The geared motor that makes a show figure nod hangs below a 30 mm square steel rail, and this part holds it there. The motor's mounting face is flush with the rail's vertical inner face, and its shaft is level, square to that face and 117 mm below the rail's underside. The face has three M6 holes, evenly spaced on a 50.8 mm circle round a 22 mm boss, with one straight below the shaft; the crank starts 17 mm out from the face. A rod pulls and pushes along the rail's direction, 43 mm out from the face, with 340 N in normal running and 850 N if the motor stalls in mid-stroke. The motor weighs 2.3 kg. Thirty a year.

A flat plate does the job, since rail face and motor face share one plane. It is laser-cut from 5 mm S235, 100 mm wide and 184 mm tall: 25 mm laps the rail for welding, and 42 mm continues below the shaft to take in the lowest screw.

Along the rail the plate is stiff. Twist is what loads it, because the rod works 40.5 mm off the plate's mid-plane. Stalled, that is 850 × 0.0405 = 34 N m. Over a 100 × 5 section the shear stress is 34,000 / (100 × 5² / 3) = 41 MPa, which S235 takes easily.

The 5 mm thickness also leaves 12 mm of air to the crank. A 24 mm hole clears the boss, and 6.6 mm holes take the screws. The corners are rounded to 8 mm.

The part in FreeCAD (millimetres):

```python
"""Neck motor plate.

z = 0 is the rail's inner face, z points toward the crank, and y is up. The origin lies on
the axis that the neck nods about, 69.3 mm above the rail's underside.
"""

import math
import FreeCAD as App
import Part
from FreeCAD import Vector

PLATE = 5
ARM_PLATE = 6
RAIL_TOP = 830
PILLOW_HEIGHT = 33.3
LIFT_Z = RAIL_TOP + ARM_PLATE + PILLOW_HEIGHT
LIFT_UP = 10
LIFT_DOWN = 15
MOTOR_BOLT_CIRCLE = 50.8

lever, throw, rod = 200, 44, 190
middle = -90 + (LIFT_UP - LIFT_DOWN) / 2
side = -1
can = 180
corner = 8


def polar(radius, angle):
    return Vector(radius * math.cos(math.radians(angle)), radius * math.sin(math.radians(angle)), 0)


MOTOR_BOSSES = [polar(MOTOR_BOLT_CIRCLE / 2, angle + can) for angle in (90, 210, 330)]

c = polar(math.sqrt(lever ** 2 - throw ** 2), middle) + polar(rod, middle + 90 * side)

bottom = c.y - 42
top = RAIL_TOP - 5 - LIFT_Z
plate = Part.makeBox(100, top - bottom, PLATE, Vector(c.x - 50, bottom, 0))
plate = plate.makeFillet(corner, [e for e in plate.Edges if e.BoundBox.ZLength > PLATE / 2])

motor_holes = [Part.makeCylinder(24 / 2, PLATE + 2, c + Vector(0, 0, -1))]
for boss in MOTOR_BOSSES:
    motor_holes.append(Part.makeCylinder(6.6 / 2, PLATE + 2, c + boss + Vector(0, 0, -1)))

result = plate.cut(motor_holes)
Part.show(result)
```
